This shaft drives the two scoop chains of a rover's digging ladder. Distances are from the ladder's middle, positive toward the motor.

- Gearmotor: its 12 mm keyed output shaft ends at 187 mm, in line. A rigid coupling, 42 mm long, joins the two there.
- Torque: 15 N m rated, 30 N m peak, at 175 rpm, in either direction.
- Two 18-tooth sprockets for 9.525 mm chain (pitch radius 27.4 mm): teeth at ±98 mm, hubs from 95 to 117 mm out.
- Two self-aligning bearing units at ±155 mm, with set-screw rings from 142 to 158 mm out.
- Sprockets and bearings are bought with bores to suit.
- Runs of half an hour in fine dust; one shaft a year.
- All that sits on the shaft must slide on from its ends.

The peak torque pulls 30 / 0.0274 = 1,090 N, or 547 N on each chain. Each pull acts 57 mm inside its bearing and bends the shaft with 31 N m.

I match the motor's 12 mm, so that the rigid coupling has one bore. With a keyseat, a 12 mm section has a modulus of about 132 mm³, which gives 236 MPa in bending. Mild steel would be near its yield there. Quenched and tempered 42CrMo4 has room for that and for the torsion.

The shaft is plain bright bar, faced and chamfered on the lathe, with no shoulders. Everything slides on from the ends and is held by set screws. Three milled seats take 4 mm keys 20 mm long: one under each sprocket hub, and one in the coupling, centred at 174 mm.

It runs from −165 mm, past the far bearing's ring, to 186 mm, which leaves 1 mm to the motor's shaft.

The part in CadQuery (millimetres):

```python
"""Head shaft."""

import cadquery as cq

KEYS = {12: (4, 2.5, 1.8), 15: (5, 3, 2.3), 17: (5, 3, 2.3), 20: (6, 3.5, 2.8)}  # DIN 6885 by shaft: width, depth in the shaft, depth in the hub
KEY_L = 20
LIGHT = {"pitch": 9.525, "roller": 6.35, "pin": 3.28, "inside": 5.72, "outside": 10.7, "plate": 8.26, "tooth": 5.3}  # ISO 606 06B-1
SPROCKET_L = 22
SHAFT_D = 12
LADDER_Y, CHAIN_Y = 155, 98
LADDER_OUT = LADDER_Y + 10
HEAD_MOTOR = {"gear_d": 56, "gear_l": 58, "can_d": 57, "can_l": 64, "cap_l": 10, "circle": 44, "pilot": 26, "shaft_l": 28, "key_at": 17, "key_l": KEY_L}
SPACER_L = 45
MOTOR_PLATE_T = 5
HEAD_MOTOR_Y = LADDER_OUT + SPACER_L + MOTOR_PLATE_T
HEAD_SHAFT_END = HEAD_MOTOR_Y - HEAD_MOTOR["shaft_l"] - 1
HEAD_KEY_Y, SPROCKET_KEY_Y = HEAD_SHAFT_END - 12, CHAIN_Y - LIGHT["tooth"] / 2 + SPROCKET_L / 2


def keyseat(shaft, z, length):
    """DIN 6885 A keyseat in the shaft at hand, facing +x."""
    width, depth, _ = KEYS[shaft]
    seat = cq.Plane(origin=(shaft / 2 - depth, 0, z), xDir=(0, 0, 1), normal=(1, 0, 0))
    return cq.Workplane(seat).slot2D(length, width).extrude(depth + 1)


def keyed_shaft(d, ends, keys):
    """Along z, which counts from the rover's middle; d is the diameter of its ends. keys: (diameter, middle, length)."""
    shaft = (
        cq.Workplane("XY", origin=(0, 0, ends[0]))
        .circle(d / 2)
        .extrude(ends[1] - ends[0])
        .edges("%CIRCLE")
        .chamfer(0.5)
    )
    for seat in keys:
        shaft = shaft.cut(keyseat(*seat))
    return shaft


LOOP_KEYS = [(SHAFT_D, s * SPROCKET_KEY_Y, KEY_L) for s in (-1, 1)]
HEAD_SHAFT = dict(d=SHAFT_D, ends=(-LADDER_OUT, HEAD_SHAFT_END), keys=LOOP_KEYS + [(SHAFT_D, HEAD_KEY_Y, KEY_L)])

result = keyed_shaft(**HEAD_SHAFT)
```
